What touches the client's back on this massage robot is a soft covering over a hard nylon core. The core is a rounded bone 156 mm long, about 50 mm wide and 40 mm thick, symmetrical about its middle plane; a 38 mm boss joins it to a neck that ends in an oval of about 52 × 50 mm, and the covering must close up to that oval without a ledge. It slides over oiled skin under 20 to 80 N, with 150 N at most, is wiped with disinfectant after every client, and must neither creep nor come off; 200 a year.

Oil, disinfectant and bare skin call for silicone. A separate sleeve could creep under the stroke's drag and would hold oil behind it, so I mould the silicone directly over the core, which lies in the mould as an insert. Silicone does not stick to nylon by itself, so the core is first degreased and coated with a silicone primer made for nylon, also on the neck's end face round the boss; without it, oil would creep in at that edge as it does behind a sleeve.

The layer is about 6 mm thick over the bone, which makes the thumb 168 mm long. It is soft to the touch, yet the core still guides the force. Round the boss the silicone fills out to a ball that meets the neck's oval. Because it closes round the narrower boss, it is also locked on by its shape.

The form is symmetrical, so the mould parts on the middle plane and both halves draw straight off.

CAD program (CadQuery, mm):

```python
"""Thumb skin."""

import cadquery as cq

NECK_ROWS = [(-30.5, -198, 30.5, -198, 30.5), (-30, -208, 31, -222, 30.5), (-30, -218, 14, -240, 26), (-34, -228, 6, -262, 25)]
BALL_ROWS = [(-34, -228, 6, -262, 25), (-39, -231, 4, -272, 24), (-56, -228, 6, -296, 24)]
THUMB_AT = cq.Location((-41, 0, -272), (0, 1, 0), 147) * cq.Location((0, 0, 0), (0, 0, 1), 180)
THUMB_ROWS = [(-2, -84, 2, -84, 2), (-17, -83, 17, -83, 19), (-29, -52, 27, -52, 32), (-22, -5, 27, -5, 31), (-21, 30, 34, 30, 28), (-25, 60, 27, 60, 24), (-13, 83, 13, 83, 14), (-2, 84, 2, 84, 2)]
BONE_ROWS = [(-2, -78, 2, -78, 2), (-12, -77, 12, -77, 14), (-23, -50, 21, -50, 26), (-16, -5, 21, -5, 25), (-15, 30, 28, 30, 22), (-19, 58, 21, 58, 18), (-9, 77, 9, 77, 9), (-2, 78, 2, 78, 2)]
STEPS = 12  # lofted steps per stretch of a flow


def section(row):
    """An elliptic wire across the row (x0, z0, x1, z1, half width in y), in two halves."""
    x0, z0, x1, z1, side = row
    start, end = cq.Vector(x0, 0, z0), cq.Vector(x1, 0, z1)
    across = end - start
    normal = across.cross(cq.Vector(0, 1, 0)).normalized()
    halves = [
        cq.Edge.makeEllipse(across.Length / 2, side, (start + end) * 0.5, normal, across.normalized(), a, a + 180)
        for a in (90, 270)
    ]
    return cq.Wire.assembleEdges(halves)


def flow(rows):
    """A smooth solid that starts and ends on its end rows and rounds off the rows between."""
    middles = [tuple((p + q) / 2 for p, q in zip(a, b)) for a, b in zip(rows[1:-2], rows[2:-1])]
    joints = [rows[0], *middles, rows[-1]]
    faces = [cq.Face.makeFromWires(section(row)) for row in (rows[0], rows[-1])]
    for a, b, c in zip(joints, rows[1:], joints[1:]):
        wires = []
        for i in range(STEPS + 1):
            t = i / STEPS
            wires.append(section([(1 - t) ** 2 * p + 2 * t * (1 - t) * q + t**2 * r for p, q, r in zip(a, b, c)]))
        stretch = cq.Solid.makeLoft(wires)
        faces += [f for f in stretch.Faces() if f.geomType() != "PLANE"]
    return cq.Solid.makeSolid(cq.Shell.makeShell(faces))


def thumb_bone():
    """The core inside the silicone"""
    plug = cq.Workplane(neck_end()).workplane(offset=-3).circle(38 / 2).extrude(37)
    return cq.Workplane(obj=flow(BONE_ROWS).moved(THUMB_AT)).union(plug)


def neck_end():
    x0, z0, x1, z1, _ = NECK_ROWS[-1]
    return cq.Plane(origin=((x0 + x1) / 2, 0, (z0 + z1) / 2), xDir=(0, 1, 0), normal=(z1 - z0, 0, x0 - x1))


def thumb_shape():
    return cq.Workplane(obj=flow(THUMB_ROWS).moved(THUMB_AT)).union(cq.Workplane(obj=flow(BALL_ROWS)))


result = thumb_shape().cut(thumb_bone())
```
